One design of shaft is wanted for two places in a curtain robot's drive, so 400,000 a year. In both it runs in two ball bearings of 4 mm bore and 3 mm width, with inner rings 5.3 mm across, whose facing sides lie 15.5 mm before and 13 mm behind a common middle plane. One shaft carries a drive wheel over 11.4 mm to each side of that plane, pressed sideways with up to 71 N, the other a bevel gear in the rear half of the same space, and each has a 3.5 mm wide gear just behind its front bearing; the torque reaches 0.37 N m.

The bearings settle most of this. A body of 5 mm between 4 mm journals gives the inner rings a shoulder of 0.5 mm at the rear and, after a chamfer, 0.3 mm in front, and stays inside the ring's 5.3 mm, so it can't rub on the outer ring.

With 71 N at the wheel, the bending moment is 71 × 17 × 14.5/31.5 = 556 N mm. Over the 11 mm³ that remain beside the flat, that is about 50 MPa, so 5 mm is strong enough.

One flat, 0.4 mm deep, runs from the front shoulder to the wheel's rear edge. It drives wheel, spur gear and bevel gear alike, which is what lets one shaft serve both places. The last 1.6 mm before the rear bearing stays round.

Stainless 303 cuts freely. Both journals are turned in one chucking to keep them in line, the flat is milled, and the journals are ground to 4.005 mm for a light press fit. Chamfers on the ends lead the bearings on.

The part in CadQuery (millimetres):

```python
"""Shaft."""

import cadquery as cq

WHEEL_W = 22.8
SHAFT_D, SHAFT_FLAT, SHAFT_FRONT_Y, SHAFT_REAR_Y = 5, 2.1, -15.5, 13
BEARING_BORE = 4
BEARING_W = 3
JOURNAL_D = BEARING_BORE + 0.005  # k5


def shaft_profile():
    """(radius, z) from the front end to the rear."""
    front, rear, journal, r = SHAFT_FRONT_Y, SHAFT_REAR_Y, JOURNAL_D / 2, SHAFT_D / 2
    return [
        (journal - 0.3, front - BEARING_W),
        (journal, front - BEARING_W + 0.3),
        (journal, front),
        (r - 0.2, front),
        (r, front + 0.3),
        (r, rear),
        (journal, rear),
        (journal, rear + BEARING_W - 0.3),
        (journal - 0.3, rear + BEARING_W),
    ]


profile = shaft_profile()
flat = (
    cq.Workplane("XY")
    .box(SHAFT_D - SHAFT_FLAT, 2 * SHAFT_D, WHEEL_W / 2 - SHAFT_FRONT_Y, centered=(False, True, False))
    .translate((SHAFT_FLAT, 0, SHAFT_FRONT_Y))
)
shaft = (
    cq.Workplane("XZ")
    .polyline([(0, profile[0][1]), *profile, (0, profile[-1][1])])
    .close()
    .revolve(360, (0, 0, 0), (0, 1, 0))
    .cut(flat)
)

result = shaft
```
